- Guides a sliding copper stem in the end of a vacuum switch and stops it from turning. It sits on the air side.
- Datum: the outer face of the steel end cup. The cup has a 22.8 mm hole between 4 and 5 mm inward, at the bottom of a 24.9 mm recess.
- Stem: 18.9 mm round, 15.95 mm across two flats. The flats end 31.5 mm inward when closed; the guide must stop them after 7.5 mm of outward travel.
- A bellows of 27 mm bore surrounds the inner part and must breathe 5 ml each stroke.
- A 0.8 mm steel cap holds the guide down. Its inner face is 3.4 mm outward, 38.4 mm across, with an octagonal hole 28.5 mm across flats.
- Torque up to 10 N m from the stem. The stem runs warm at 400 A.
- Fitted after brazing; 20,000 a year.

The stem must slide for years and never twist the bellows. Glass-filled PPS stays stiff when warm and moulds the double-D bore, octagon and vents in one piece.

The sleeve reaches 24 mm inward, which puts its end 7.5 mm from the stem's shoulders. Moulding needs draft but guiding needs a parallel bore, so the sleeve is broached to 19 mm round and 16 mm across flats. That leaves 0.1 and 0.05 mm of play.

The octagon is 28.6 mm across flats, a 0.1 mm press into the cap, and passes on the torque. The press squeezes the bore there, so over the outer 5 mm the bore widens by 1° a side.

A 34 mm flange, 3.4 mm thick, is trapped under the cap. A hollow moulded into its underside evens the walls. Two grooves, 4 mm wide, run through the bore's flat sides and let the bellows breathe.

CAD program (build123d, mm):

```python
"""Guide."""

from build123d import *

BRAZE_GAP = 0.1  # on the diameter of a brazed seat
MOVING_SEAT = 19
MOVING_AF = 16
MOVING_D = MOVING_SEAT - BRAZE_GAP
STEP_H = 3.4
OCTAGON_AF, OCTAGON_H, OCTAGON_LEAD = 28.5, 1.6, 0.3
OCTAGON_TIGHT = 0.1  # pressed into the retainer's hole, led in by its chamfer
VENT_W, VENT_SPAN = 4, 21.5
FLANGE_D, SLEEVE_SEAT, SLEEVE_L, SLEEVE_VENT_SPAN = 34, 22.8, 24, 19
CORED_ID, CORED_OD, CORED_DEPTH, CORED_R, CORED_DRAFT = 25, 30, 1.8, 0.8, 10
GUIDE_PLAY = 0.1  # on the stem, and of the sleeve's root in the cup's hole
DRAFT, FINE_DRAFT = 1, 0.5
SLEEVE_D, GUIDE_H = SLEEVE_SEAT - GUIDE_PLAY, STEP_H + OCTAGON_H


def flange_hollow():
    with BuildPart() as hollow:
        with BuildSketch(Plane.XZ):
            with Locations((CORED_ID / 2, 0)):
                Trapezoid((CORED_OD - CORED_ID) / 2, CORED_DEPTH, 90 - CORED_DRAFT, align=(Align.MIN, Align.MIN))
            fillet(vertices().group_by(Axis.Y)[-1], CORED_R)
        revolve(axis=Axis.Z)
    return hollow.part


def double_d(stock=0):
    """The guide's bore, which keeps the stem from twisting the bellows."""
    with BuildSketch() as bore:
        Circle((MOVING_D + GUIDE_PLAY) / 2 - stock)
        Rectangle(MOVING_AF - 2 * stock, SLEEVE_D, mode=Mode.INTERSECT)
    return bore.sketch


def guide_body():
    """The guide without its sleeve's bore; the bellows breathes through the two grooves."""
    with BuildPart() as body:
        with BuildSketch():
            Circle(FLANGE_D / 2)
        extrude(amount=STEP_H, taper=DRAFT)
        with BuildSketch(Plane.XY.offset(STEP_H)):
            RegularPolygon((OCTAGON_AF + OCTAGON_TIGHT) / 2, 8, major_radius=False, rotation=22.5)
        extrude(amount=OCTAGON_H, taper=FINE_DRAFT)
        chamfer(body.edges().group_by(Axis.Z)[-1], OCTAGON_LEAD)
        add(flange_hollow(), mode=Mode.SUBTRACT)
        with BuildSketch():
            Circle(SLEEVE_D / 2)
        extrude(amount=-SLEEVE_L, taper=FINE_DRAFT)
        fillet(body.edges(Select.LAST).sort_by(Axis.Z)[-1], CORED_R)
        extrude(double_d(), amount=GUIDE_H, taper=-DRAFT, mode=Mode.SUBTRACT)
        for span, depth in [(VENT_SPAN, GUIDE_H), (SLEEVE_VENT_SPAN, -SLEEVE_L)]:
            with BuildSketch():
                SlotOverall(span, VENT_W)
            extrude(amount=depth, taper=-FINE_DRAFT, mode=Mode.SUBTRACT)
    return body.part


with BuildPart() as guide:
    add(guide_body())
    extrude(double_d(), amount=-SLEEVE_L, mode=Mode.SUBTRACT)

result = guide.part
```
